**Background:** a toy robot's round shield pushes on to a peg on its arm, and a soft ring in the shield's hub grips the peg. This piece decorates the shield's middle and keeps the soft ring in. Datum: the shield's axis, z outward from 2 mm behind the back edge of its rim.

**Interfaces**
- Shield dome: ABS, sphere of 45.9 mm radius, top at z 21.8. Seven even spokes start at radius 26.
- Hub bore, open at the dome: 9.4 mm at z 3.4, widening outward by 0.5 degrees a side.
- Soft ring: fills the bore from z 3.4 to 7.4.
- Peg: 5 mm, its tip at z 8.5.

**Duty**
- Pushing the shield on drives the ring outward with up to 10 N.
- The shield gets punched, and falls on hard floors.

60,000 a year.

Two jobs in one moulding save a separate retainer. The visible part is a low cap, 29 mm across, hollowed to the dome's own curve so that it can be cemented all over. It is about 1.9 mm thick in the middle. Seven rays, 1.2 mm thick, run out to a radius of 21 mm, in line with the shield's spokes.

From its back a stem goes down the hub's bore and ends at z 7.4, right on the soft ring. It is 9.36 mm wide there and follows the bore's taper with about 0.05 mm of play on each side, so it also centres the cap.

The stem has to be hollow, since the peg comes 1.1 mm past the ring. A 7 mm hole clears it and leaves a wall of 1.2 mm. That end face has 30 mm², so 10 N on the ring presses with 0.3 MPa.

ABS suits the knocks, bonds well with solvent cement, and moulds without slides.

CAD program (CadQuery, mm):

```python
"""Shield boss."""

import math
import cadquery as cq

DRAFT = 1
SPOKES = 7
SHIELD_DOME = (26, 12.4, 21.8)  # radius, from, to
BOSS_R, RAY_R = 14.5, 21
BUSH_D = 9.4
BUSH_Z = (3.4, 7.4)


def dome(r, base, top):
    """Rim, a point between, and pole of a spherical cap."""
    high = top - base
    ball = (r**2 + high**2) / (2 * high)
    return [(r, base), (r / 2, top - ball + math.sqrt(ball**2 - r**2 / 4)), (0, top)]


def turned(r, low, cap):
    """A round body of radius r at its foot, closed by a spherical cap."""
    rim, middle, pole = cap
    return (
        cq.Workplane("XZ")
        .moveTo(0, low)
        .lineTo(r, low)
        .lineTo(*rim)
        .threePointArc(middle, pole)
        .close()
        .revolve(360, (0, 0, 0), (0, 1, 0))
    )


def rod(root, tip, d, draft):
    """A round boss or hole, d across at the root, which narrows toward the tip."""
    length = tip - root
    tip_r = d / 2 - length * math.tan(math.radians(draft))
    return cq.Workplane(obj=cq.Solid.makeCone(d / 2, tip_r, length, cq.Vector(0, 0, root)))


def shield_dome():
    r, low, high = SHIELD_DOME
    return turned(r, low, dome(r - 0.1, low + 1.4, high))


top = SHIELD_DOME[2]
boss = turned(BOSS_R, top - 6, dome(BOSS_R - 0.1, top - 0.9, top + 1.7))

ray = (
    cq.Workplane("XY", origin=(0, 0, top - 8))
    .center((BOSS_R - 2 + RAY_R) / 2, 0)
    .rect(RAY_R - BOSS_R + 2, 3.2)
    .extrude(9, taper=DRAFT)
    .intersect(shield_dome().translate((0, 0, 1.2)))
)
for k in range(SPOKES):
    boss = boss.union(ray.rotate((0, 0, 0), (0, 0, 1), 360 * k / SPOKES))

boss = (
    boss.cut(shield_dome())
    .union(rod(BUSH_Z[1], top + 0.5, BUSH_D - 0.04, -0.5))
    .cut(rod(BUSH_Z[1], top - 0.2, BUSH_D - 2.4, 0.5))
)

result = boss
```
